The delay of our timer is set by a dial, whose face carries a very fine air groove. A 0.25 mm plastic film closes the groove and must follow the dial's face everywhere, though neither is perfectly flat. Design what goes between that film and the timer's chamber.

Take the chamber's front face and the dial's axis as datum. The face is 31.8 mm across, with a 4.9 mm journal in the middle and a 1.2 mm air port 10 mm from the axis. The film is a ring, 7 × 27 mm, with a 2 mm hole over the port. A valve housing rises 14.5 mm from the axis. A spring presses the dial back with 25 N, and the film should then lie 1.35 mm from the chamber.

Air at up to 0.16 bar passes from port to film. The film must not turn with the dial. 30,000 a year, indoors or out, 4 to 49 °C.

The film needs an even push from something soft, so this is a ring of silicone sponge, 2 mm thick. The spring's 25 N over its 534 mm² is only 0.05 MPa, which should press it to the 1.35 mm wanted, about a third. The sponge's own stiffness must be checked for that.

Both sides are sticky. That holds the film still while the dial turns, and seals the air's short way through.

The ring matches the film, 7 mm inside and 27 mm outside, so no part of the film is unsupported. It clears the journal by about 1 mm, which leaves room for a small radius at the journal's foot, and the valve housing by 1 mm. The air hole is 2 mm over the 1.2 mm port, which allows for hand placing, and has 2.5 mm of sponge outside it as a seal.

A flat ring with one extra hole is cut from sheet on a steel-rule die, which costs little and needs no mould.

The model, in CadQuery:

```python
"""Dial cushion."""

import cadquery as cq

PORT_R = 10
DIAL_SEAL = (7, 27)
SEAL_PORT_D = 2
CUSHION_T = 2


def make_washer(bore, outside, thickness):
    return (
        cq.Workplane("XY")
        .circle(outside / 2)
        .circle(bore / 2)
        .extrude(thickness)
    )


thickness = CUSHION_T

port = (
    cq.Workplane("XY")
    .center(-PORT_R, 0)
    .circle(SEAL_PORT_D / 2)
    .extrude(thickness)
)

result = make_washer(*DIAL_SEAL, thickness).cut(port)
```
